- Stands on the right of a driverless forklift's deck. It carries lamps, an alarm and one arm of the sensor frame.
- Datum: the middle of its outer face, at deck level. X forward, Z up, in mm.
- Three fittings on the outer face, all at X -31, each with two M5 screws side by side and a lead through the middle: alarm at Z 61, pitch 136; red lamp at Z 209, pitch 76; amber lamp at Z 317, pitch 124.
- Lamp visor: one M8 screw at X -27, Z 417.
- Strut, 30 square, on the outer face: up to X -86, Z 175.
- Arm: steel tube 60 high x 40 wide, meeting the rear at Z 395, its middle 32 inboard. It brings 235 N at 320 behind the post when the truck jolts.
- The deck ends at X 129; a cabinet stands 75 inboard.
- Leads run up inside it.
- 200 a year.

Leads, lamps and a welded arm all suit a folded channel: a flat outer face for the fittings, a rear flange for the arm, and an open side towards the cabinet where the looms can be laid in. A closed tube would have to be threaded blind.

It is S355, 5 mm thick, laser-cut and folded twice. The outer face is 246 wide and 432 high, which leaves 15 above the visor's screw. The flanges are 60 deep, so the 40 wide arm has room for a weld on either side.

The thickness serves two ends. It gives six turns of thread for M5 and four for M8, so no nuts are needed. And the arm's 75 N·m pulls on the flange with 1.25 kN at the tube's edges; The upper edge lies close under the post's top, and the lower one pushes the other way, so only some 35 mm of sheet takes each force. 27 from the web, that makes about 230 N/mm², under the 355 at which S355 yields. Each fitting gets a 14 mm hole for its lead.

CAD program (FreeCAD, mm):

```python
"""Right post."""

import FreeCAD as App
import Part
from FreeCAD import Vector

SIDES = (-1, 1)
BODY_TOP = 1455
DECK_T = 8
DECK_TOP = BODY_TOP + DECK_T
POST_X = -1007
POST_L = 246
POST_W = 60
POST_H = 432
POST_T = 5
POST_LAMP_X, AMBER_Z, RED_Z, ALARM_Z = -1038, 1780, 1672, 1524
VISOR_X = -1034
VISOR_SCREW_Z = 1880


def rounded_block(length, y, radius):
    """A block from y outward, with its two upright edges at y rounded."""
    block = Part.makeBox(length, POST_W, POST_H, Vector(-length / 2, y, 0))
    edges = [e for e in block.Edges
             if abs(e.CenterOfMass.y - y) < 1e-6 and abs(e.CenterOfMass.z - POST_H / 2) < 1e-6]
    return block.makeFillet(radius, edges)


def drill(d, depth, x, z):
    return Part.makeCylinder(d / 2, depth, Vector(x, 0, z), Vector(0, 1, 0))


AMBER_PITCH, RED_PITCH, ALARM_PITCH = 124, 76, 136
POST_FITTINGS = [(AMBER_Z, AMBER_PITCH), (RED_Z, RED_PITCH), (ALARM_Z, ALARM_PITCH)]

x = POST_LAMP_X - POST_X
post = rounded_block(POST_L, 0, 8 + POST_T).cut(rounded_block(POST_L - 2 * POST_T, POST_T, 8))

holes = []
for z, pitch in POST_FITTINGS:
    holes += [drill(5, POST_T, x + k * pitch / 2, z - DECK_TOP) for k in SIDES]
    holes.append(drill(14, POST_T, x, z - DECK_TOP))
holes.append(drill(8, POST_T, VISOR_X - POST_X, VISOR_SCREW_Z - DECK_TOP))

result = post.cut(holes).removeSplitter()
Part.show(result)
```
